Mechanics reach a robot's fuses through an opening in its sloping front deck. What closes that opening is yours to design.

The opening is 226 mm along the deck by 310 mm across, with 15 mm corners. Centred on it, four M5 nuts sit in the deck at 256 by 340 mm, each under a loose spacer 12 mm high and 10 mm across. Your part rests on these spacers. The flat of the deck around it measures 374 by 478 mm.

The compartment below has its own sealed lid, so this part needs to turn away only falling water, hose spray and grit. It is taken off often, laid on concrete and put back with gloves on. Sixty are needed a year.

Because the spacers hold it 12 mm up, a flat plate would leave a gap that spray blows straight through. I fold a shallow tray instead, with rims on all four sides.

The rims are 13 mm deep, the 2 mm top included, so they end 1 mm above the deck. Water can drain out, and the rims don't rub on the paint.

At 296 by 380 mm the tray overlaps the opening by 35 mm on every side, and the spacers and nuts stand inside the rims. The four corners stay open by a few millimetres, which lets the brake fold each rim freely and saves welding.

Paint would soon chip on a part that gets laid on concrete, so I use bare 304, laser-cut and folded. Its folded rims stiffen the sheet and give gloved fingers an edge. Four 5.5 mm holes take the M5 screws.

The part in CadQuery (millimetres):

```python
"""Hatch."""

import cadquery as cq

CLEAR = {3: 3.4, 4: 4.5, 5: 5.5, 6: 6.6, 8: 9, 10: 11, 12: 13}  # clearance holes
HATCH = (296, 380, 13)
HATCH_T = 2
HATCH_SCREWS = (256, 340)


def folded(length, width, depth, thickness, radius):
    """A folded sheet with its top on z = 0 and a rim toward -z at each end of its length."""
    base = cq.Workplane("XY", origin=(0, 0, -depth))
    outside = (
        base.box(length, width, depth, centered=(True, True, False))
        .edges("|Y and >Z")
        .fillet(radius + thickness)
    )
    inside = (
        base.box(length - 2 * thickness, width, depth - thickness, centered=(True, True, False))
        .edges("|Y and >Z")
        .fillet(radius)
    )
    return outside.cut(inside)


def pan(length, width, depth, t):
    """A tray whose outer face lies on z = 0, with four rims toward -z."""
    ends = folded(length, width - 4 * t - 0.5, depth, t, t)
    sides = folded(width, length - 4 * t - 0.5, depth, t, t).rotate((0, 0, 0), (0, 0, 1), 90)
    return ends.union(sides)


hatch = (
    pan(*HATCH, HATCH_T)
    .faces(">Z")
    .workplane(origin=(0, 0, 0))
    .rarray(*HATCH_SCREWS, 2, 2)
    .hole(CLEAR[5])
)

result = hatch
```
